A hinge pin joins each pair of acetal links in a robot's track. Distances run inward from the track's outer edge; the track is 42.5 mm wide. One link holds the pin: its bore is 1.45 mm wide to about 2.5 mm deep, 1.36 mm from there to 7.5 mm, then 1.3 mm. The other link must turn on the pin through three knuckles with 1.4 mm bores, at 8.3 to 11.1, 18.3 to 21.1 and 38.2 to 40.7 mm. Sprocket teeth bear on the outermost 2.2 mm of the link, which must not swell. The pin goes in from outside by hand press, has to stay put under a 38 N track pull, and must drive out again with a punch. Yearly use is 486,000.

Nearly half a million a year calls for a part formed from wire without machining. The pin is 304 stainless, which resists rust in an unoiled hinge. Its shank is reduced and pointed in one blow, and the knurl is rolled.

The shank is 1.2 mm, so it turns freely in the 1.4 mm knuckles. Even on a single shear plane, 38 N over 1.13 mm² is 34 MPa. A knurl 5 mm long and 1.44 mm over its crests bites 0.04 mm a side into the 1.36 mm seat and holds the pin. It has only 0.01 mm to spare in the 1.45 mm mouth, less than moulding and rolling vary, so it may graze the mouth on its way in. Acetal springs back from a few hundredths, and once home the knurl lies from 2.5 to 7.5 mm deep, behind the part of the link where the teeth bear.

At 39 mm long, the full diameter reaches the far edge of the last knuckle. The final 0.8 mm tapers to 0.5 mm, which finds its way through knuckles that don't quite line up.

CAD program (build123d, mm):

```python
"""Track pin, along z from its outer end at z = 0, which sits 2.5 mm inside the track's outer edge.

The knurl is drawn as a plain cylinder, at its size over the crests.
"""

from build123d import *

PIN_D, PIN_L, PIN_POINT, PIN_LEAD = 1.2, 39, (0.5, 0.8), 0.3  # the point's diameter and length
KNURL_D = 1.44
KNURL_L = 5
PIN_PROFILE = [(0, 0), (KNURL_D / 2, 0), (KNURL_D / 2, KNURL_L - PIN_LEAD), (PIN_D / 2, KNURL_L),
               (PIN_D / 2, PIN_L - PIN_POINT[1]), (PIN_POINT[0] / 2, PIN_L), (0, PIN_L)]

with BuildPart() as pin:
    with BuildSketch(Plane.XZ):
        Polygon(*PIN_PROFILE, align=None)
    revolve(axis=Axis.Z)

result = pin.part
```
